The forearm of a palletizing robot is an aluminium tube. This part joins it to the joint that rolls it.

Datum: the joint's face, z = 0; the tube lies toward -z.

- Joint side: housing 160 mm in diameter; a spigot of 75.95 mm reaches 4 mm in; twelve M5 screws on a 132 mm circle, the first at 15°; a 6 mm dowel at 0° on a 104 mm circle.
- Tube side: the end is turned to 83.9 mm over 42 mm, where shallow flutes leave 55 % of the round surface, and stops at z = -12. It has four M5 threads on a 63 mm circle, at 45°.
- Cable and air hose pass through the middle.
- Loads: 300 N m bending; 459 N m twist at the drive's peak.
- This joint need not come apart in service.
- 200 a year.

Since the joint stays together, the tube can be bonded. The socket is 84 mm wide and 42 deep, which leaves 0.1 mm on the diameter for adhesive. At 459 N m the bond sees 459,000 / 42 / (0.55 × 2π × 42 × 42) = 1.8 MPa. Four countersunk M5 screws also draw the tube against the floor and set its angle.

Their heads must lie under the joint's 4 mm spigot, so the 76 mm recess is 5 mm deep. The cable throat is 48 mm, about as wide as the screw heads allow.

The piece is turned from 6061-T6. Outside, a cone runs from the 160 mm rim to 93 mm at the tip, so the wall is thickest near the joint, where the bending is greatest. The twelve M5 threads are 10 mm deep, two diameters. The dowel hole is a press fit.

CAD program (CadQuery, mm):

```python
"""Root collar."""

import cadquery as cq

PITCH = {5: 0.8}
CLEARANCE = {5: 5.5}
SUNK_HEAD = 2.24  # ISO 10642, in thread diameters
POINT = 0.3  # height of a 118 degree drill point, in diameters
LEAD = 0.5  # lead-in chamfer
TUBE_SKIM = 1  # turned off the diameter of a fluted tube where it enters its collar
SPIGOT = 4
ELBOW = dict(radius=80, pilot=76, collar_circle=104, dowel=6, output_circle=132, m=5)
ROOT_FLOOR, ROOT_RIM, ROOT_TIP, ROOT_LENGTH = 12, 6, 93, 54
ROOT_THROAT = 48
ROOT_PORT_CIRCLE = 63
ROOT_M = 5
FORE_TUBE = dict(d=85, ports=4)
ROOT_RECESS = SPIGOT + 1


def turn(points):
    """Revolves the section about z."""
    return cq.Workplane("XZ").polyline(points).close().revolve(360, (0, 0), (0, 1))


def drill(body, profile, d, count, first=0):
    """Cuts a bolt circle of blind holes, given as (radius, depth), down from z = 0."""
    tool = turn([(r, -depth) for r, depth in profile]).val()
    holes = cq.Workplane("XY").polarArray(d / 2, first, 360, count).eachpoint(lambda place: tool.moved(place))
    return body.cut(holes)


def host_holes(body):
    """What an output flange is screwed and dowelled to; the face lies at z = 0."""
    m = ELBOW["m"]
    core = m - PITCH[m]
    depth = 2 * m
    drill_depth = depth + 2 * PITCH[m]
    output_screw = [
        (0, 0), (m / 2, 0), (m / 2, depth),
        (core / 2, depth), (core / 2, drill_depth), (0, drill_depth + POINT * core),
    ]
    body = drill(body, output_screw, ELBOW["output_circle"], 12, 15)

    d = ELBOW["dowel"] - 0.02
    core = round(d - 0.2, 1)
    depth = ELBOW["dowel"] + 1
    countersink = d + 0.6
    dowel_hole = [
        (0, 0), (countersink / 2, 0), (d / 2, (countersink - d) / 2), (d / 2, depth),
        (core / 2, depth), (core / 2, depth + 1), (0, depth + 1 + POINT * core),
    ]
    return drill(body, dowel_hole, ELBOW["collar_circle"], 1)


def root_collar_section():
    r, tip = ELBOW["radius"], ROOT_TIP / 2
    socket = (FORE_TUBE["d"] - TUBE_SKIM) / 2
    throat, pilot = ROOT_THROAT / 2, ELBOW["pilot"] / 2
    return [
        (tip, -ROOT_LENGTH),
        (r, -ROOT_RIM),
        (r, -LEAD),
        (r - LEAD, 0),
        (pilot + LEAD, 0),
        (pilot, -LEAD),
        (pilot, -ROOT_RECESS),
        (throat + LEAD, -ROOT_RECESS),
        (throat, -ROOT_RECESS - LEAD),
        (throat, -ROOT_FLOOR + LEAD),
        (throat + LEAD, -ROOT_FLOOR),
        (socket, -ROOT_FLOOR),
        (socket, -ROOT_LENGTH + 1),
        (socket + 1, -ROOT_LENGTH),
    ]


def root_screws(body):
    """They draw the forearm's end against the root collar's floor, and clock it"""
    return (
        body.copyWorkplane(cq.Workplane("XY", origin=(0, 0, -ROOT_RECESS)))
        .polarArray(ROOT_PORT_CIRCLE / 2, 45, 360, FORE_TUBE["ports"])
        .cskHole(CLEARANCE[ROOT_M], SUNK_HEAD * ROOT_M + 0.2, 90)
    )


collar = turn(root_collar_section())
collar = host_holes(collar)
collar = root_screws(collar)

result = collar
```
